In a robot's sack gripper only the suction cup turns; the valves around it stand still. This part carries the turning half down from the robot's flange, through the still frame.

Datum: the robot's flange face.
- Top: six M8 threads on an 80 mm circle, a 50 H7 recess 6 mm deep, an 8 mm pin 40 mm from the axis, on +X, midway between two threads.
- Bottom, 134 mm down: the rotor of a rotary union, 72 mm across, with a 30 mm recess 5 mm deep and an 8 mm pin hole 23 mm from the axis, also on +X. Four M8 screws come up through it at (±13, ±19.5), entering by 20 mm.
- The frame's top plate leaves a 106 mm hole for the first 10 mm; below that keep within 120 mm.

Loads: a 50 kg sack held sideways, centred 385 mm below the datum, and 115 N m of twist. 400 a year.

A sack held sideways bends the top end with 50 x 9.81 x 0.385 = 190 N m. On a solid 62 mm shaft that is only 8 MPa, so aluminium bar will do, and it keeps payload free for sacks. I turn it and anodise it.

The 62 mm has another reason. The six M8 heads on the 80 mm circle reach in to 33.5 mm from the axis, and the shaft's 31 mm lets them and their key pass. The flange above is 100 mm across, which clears the frame's hole, and 12 mm thick.

A 5 mm pilot centres it in the robot's flange, one of 4 mm in the rotor. Reamed 8 mm holes at both ends take the pins, so the cup always returns to the same angle. At the foot the four M8 threads are 22 mm deep, for screws that enter by 20.

CAD program (build123d, mm):

```python
"""Head spindle. z = 0 is the robot's flange face, and z points down, toward the rotor."""

import math
from functools import cache
from typing import NamedTuple
from build123d import *

DRAFT = 1.2  # of patterns for castings, in degrees
LEAD = 0.8  # lead-in chamfer of seats
SLIP = 0.03  # pilots under their bores
PITCH = {3: 0.5, 4: 0.7, 5: 0.8, 6: 1, 8: 1.25, 10: 1.5, 12: 1.75, 20: 2.5}
CLEAR = {3: 3.4, 4: 4.5, 5: 5.5, 6: 6.6, 8: 9, 10: 11, 12: 13.5, 20: 22}
UP = (Align.CENTER, Align.CENTER, Align.MIN)
DOWN = (Align.CENTER, Align.CENTER, Align.MAX)
MIDDLE = ((0, 0),)
X = Vector(1, 0, 0)
Y = Vector(0, 1, 0)


def sind(a):
    return math.sin(math.radians(a))


def cosd(a):
    return math.cos(math.radians(a))


def facing(origin, out, across=None):
    """The frame of a face: z points out of it, x along across."""
    return Location(Plane(origin, across or (Y if abs(out.X) > 0.9 else X), out))


def lift(on, dz):
    return on * Pos(0, 0, dz)


def flip(on):
    return on * Rot(180, 0, 0)


def ring(r, angles):
    return tuple((r * cosd(a), r * sind(a)) for a in angles)


def evenly(count, first=None):
    first = 180 / count if first is None else first
    return tuple(first + 360 * k / count for k in range(count))


def grid(dx, dy):
    return ((-dx, -dy), (dx, -dy), (dx, dy), (-dx, dy))


def spots(on, at):
    return [on * Pos(x, y, 0) for x, y in at]


class Cut(NamedTuple):
    """A machined feature. It starts at the finished face `on`, reaches `depth` into the piece and clears `over` above it."""
    kind: str
    on: Location
    at: tuple
    d: float
    depth: float = 0
    over: float = 0
    rough: float = 0  # the cast or drilled hole that is there before
    through: bool = False
    width: float = 0
    pitch: float = 0


def drilled(on, at, d, depth, through=True):
    return Cut("drill", on, at, d, depth, through=through)


def reamed(on, at, d, depth, through=False):
    return Cut("ream", on, at, d, depth, through=through)


def tapped(on, at, m, depth, through=False, pitch=0):
    return Cut("tap", on, at, m, depth, through=through, pitch=pitch or PITCH[m])


def machine(cuts):
    """Takes the features out of the piece that is being built."""
    for cut in cuts:
        if cut.kind == "back":
            turned(rim(cut.d, cut.rough, 0, cut.over + 0.5), cut.on, Mode.SUBTRACT)
            continue
        over = cut.over + 0.5 if cut.over else 0.5 * (cut.kind != "face")
        depth = cut.depth + 0.5 * cut.through
        with Locations(*spots(lift(cut.on, over), cut.at)):
            if cut.kind == "flat":
                Box(cut.d, cut.width, over, align=DOWN, mode=Mode.SUBTRACT)
            else:
                Cylinder(cut.d / 2, over + depth, align=DOWN, mode=Mode.SUBTRACT)
        if cut.kind == "ream" and not cut.through:  # the pilot drill's run-out
            r = cut.d / 2 - 0.05
            for hole in spots(lift(cut.on, -cut.depth), cut.at):
                turned([(0, 0), (r, 0), (r, -0.6), (0, -0.6 - 0.6 * r)], hole, Mode.SUBTRACT)
        if cut.kind == "bore":
            with Locations(*spots(cut.on, cut.at)):
                Cone(cut.d / 2 - LEAD, cut.d / 2 + LEAD, 2 * LEAD, align=DOWN, mode=Mode.SUBTRACT)


def barrel(on, d, z0, z1, mode=Mode.ADD, edge=0, at=MIDDLE, widest=None, pull=None):
    """A round boss or hole along the frame's z; edge rounds its rim at z1.
    On a pattern it stands along the pull and tapers from the level `widest`, or lies across the `pull` with leaning ends."""
    low, high = sorted((z0, z1))
    with BuildPart(mode=Mode.PRIVATE) as boss:
        if widest is None:
            with Locations((0, 0, low)):
                Cylinder(d / 2, high - low, align=UP)
        else:
            tapered(disc(d), Location(), low, high, widest)
        if edge:
            fillet(boss.edges().filter_by(GeomType.CIRCLE).sort_by(Axis.Z)[-1 if z1 > z0 else 0], edge)
        if pull:
            lean_ends(low, high, d / 2)
    with Locations(*spots(facing(on.position, on.z_axis.direction, pull) if pull else on, at)):
        add(boss.part, mode=mode)


def tapered(sketch, on, z0, z1, widest, mode=Mode.ADD):
    """Extrudes a sketch from z0 to z1 with draft: it has its full size at the level `widest`, or at the end nearest to that."""
    level = min(max(widest, z0), z1)
    with BuildPart(mode=Mode.PRIVATE) as lump:
        for face in (Pos(0, 0, level) * sketch).faces():
            for z in {z0, z1} - {level}:
                extrude(face if face.normal_at().Z * (z - level) > 0 else -face, abs(z - level), taper=DRAFT)
    with Locations(on):
        add(lump.part, mode=mode)


def lean_ends(z0, z1, reach):
    """Gives draft to the ends at z0 and z1 of what is being built, for a pull along x and a parting at x = 0."""
    tapered(outline(rectangle(-300, 300, z0, z1)), facing((0, 0, 0), X), -reach - 1, reach + 1, 0, Mode.INTERSECT)


def turned(profile, on=Location(), mode=Mode.ADD):
    """Revolves a closed (radius, z) profile about the frame's z."""
    with BuildPart(mode=Mode.PRIVATE) as round_body:
        with BuildSketch(Plane.XZ):
            with BuildLine():
                Polyline(*profile, close=True)
            make_face()
        revolve(axis=Axis.Z)
    with Locations(on):
        add(round_body.part, mode=mode)


def outline(points, r=0):
    """A sketch of one polygon with rounded corners."""
    with BuildSketch(mode=Mode.PRIVATE) as sketch:
        with BuildLine():
            Polyline(*points, close=True)
        make_face()
        if r:
            fillet(sketch.vertices(), r)
    return sketch.sketch


def disc(d):
    with BuildSketch(mode=Mode.PRIVATE) as sketch:
        Circle(d / 2)
    return sketch.sketch


def slab(sketch, on, z0, z1, mode=Mode.ADD):
    """Extrudes a sketch in the frame, from z0 to z1."""
    extrude(lift(on, z0) * sketch, z1 - z0, dir=on.z_axis.direction, mode=mode)


def rim(outer, inner, z0, z1, edge=0):
    """The profile of a plain ring, or of a disc if inner is 0."""
    r, i, e = outer / 2, inner / 2, edge
    return [(i, z0), (r - e, z0), (r, z0 + e), (r, z1 - e), (r - e, z1), (i, z1)] if e else [(i, z0), (r, z0), (r, z1), (i, z1)]


def rectangle(x0, x1, y0, y1):
    return ((x0, y0), (x1, y0), (x1, y1), (x0, y1))


def half_gap(module, teeth, r, play):
    """Half the angle of a tooth gap at radius r, in degrees."""
    pressure = math.radians(20)
    a = math.acos(min(1, module * teeth / 2 * math.cos(pressure) / r))
    return math.degrees(math.pi / 2 / teeth + play / module / teeth - math.tan(pressure) + pressure + math.tan(a) - a)


SPLINE_MODULE = 0.8


def spline_bore(teeth):
    """The corners of the hole that takes an involute spline."""
    pitch = SPLINE_MODULE * teeth / 2
    radii = (pitch * cosd(20), pitch, pitch + 0.5 * SPLINE_MODULE, pitch + 1.1 * SPLINE_MODULE)
    flank, step = [(r, half_gap(SPLINE_MODULE, teeth, r, -SLIP)) for r in radii], 360 / teeth
    return [ring(r, [k * step + a])[0] for k in range(teeth) for r, a in flank + [(r, step - a) for r, a in reversed(flank)]]


class Round(NamedTuple):
    """A turned piece along z: its outside and its bore as (radius, z), both from the lowest z on."""
    outside: tuple
    inside: tuple = ()
    cuts: tuple = ()
    groove: tuple = ()  # in the bore: diameter, from, to
    spline: int = 0  # teeth in the bore


@cache
def round_piece(piece):
    (_, low), (_, high) = piece.outside[0], piece.outside[-1]
    inside = piece.inside or ((0, low), (0, high))
    with BuildPart() as part:
        turned([(0, low), *piece.outside, (0, high)])
        for k, (a, b) in enumerate(zip(inside, inside[1:])):
            if a[1] != b[1] and a[0] and b[0]:
                turned([(0, a[1]), a, b, (0, b[1])], mode=Mode.SUBTRACT)
        if piece.groove:
            barrel(Location(), *piece.groove, Mode.SUBTRACT)
        if piece.spline:
            slab(outline(spline_bore(piece.spline)), Location(), low, high, Mode.SUBTRACT)
        machine(piece.cuts)
    return part.part


FLANGE_D = 100
TOOL_SCREWS = ring(40, evenly(6))
TOOL_PIN = ((40, 0),)
HEAD_PLATE_T = 10
POST_LENGTH = 152
ROTOR_Z = (-38, 73)
ROTOR_PILOT = 30
ROTOR_SCREWS = grid(13, 19.5)
ROTOR_PIN = ((23, 0),)
HEAD_UNION = Pos(0, 0, 2 * HEAD_PLATE_T + POST_LENGTH)
SPINDLE_FLANGE, HEAD_SPINDLE_D, SPINDLE_END = 12, 62, HEAD_UNION.position.Z + ROTOR_Z[0]
SPINDLE_FOOT = Pos(0, 0, SPINDLE_END)
TOOL_PILOT = (50 - SLIP) / 2
FOOT_PILOT = (ROTOR_PILOT - SLIP) / 2
HEAD_SPINDLE = Round(
    ((TOOL_PILOT - LEAD, -5), (TOOL_PILOT, LEAD - 5), (TOOL_PILOT, 0), (FLANGE_D / 2 - 0.5, 0), (FLANGE_D / 2, 0.5), (FLANGE_D / 2, SPINDLE_FLANGE - 0.5), (FLANGE_D / 2 - 0.5, SPINDLE_FLANGE),
     (HEAD_SPINDLE_D / 2, SPINDLE_FLANGE), (HEAD_SPINDLE_D / 2, SPINDLE_END - 0.5), (HEAD_SPINDLE_D / 2 - 0.5, SPINDLE_END),
     (FOOT_PILOT, SPINDLE_END), (FOOT_PILOT, SPINDLE_END + 4 - LEAD), (FOOT_PILOT - LEAD, SPINDLE_END + 4)), (),
    (drilled(flip(Location()), TOOL_SCREWS, CLEAR[8], SPINDLE_FLANGE), reamed(flip(Location()), TOOL_PIN, 8, SPINDLE_FLANGE, True),
     tapped(SPINDLE_FOOT, ROTOR_SCREWS, 8, 22), reamed(SPINDLE_FOOT, ROTOR_PIN, 8, 13)))

result = round_piece(HEAD_SPINDLE)
```
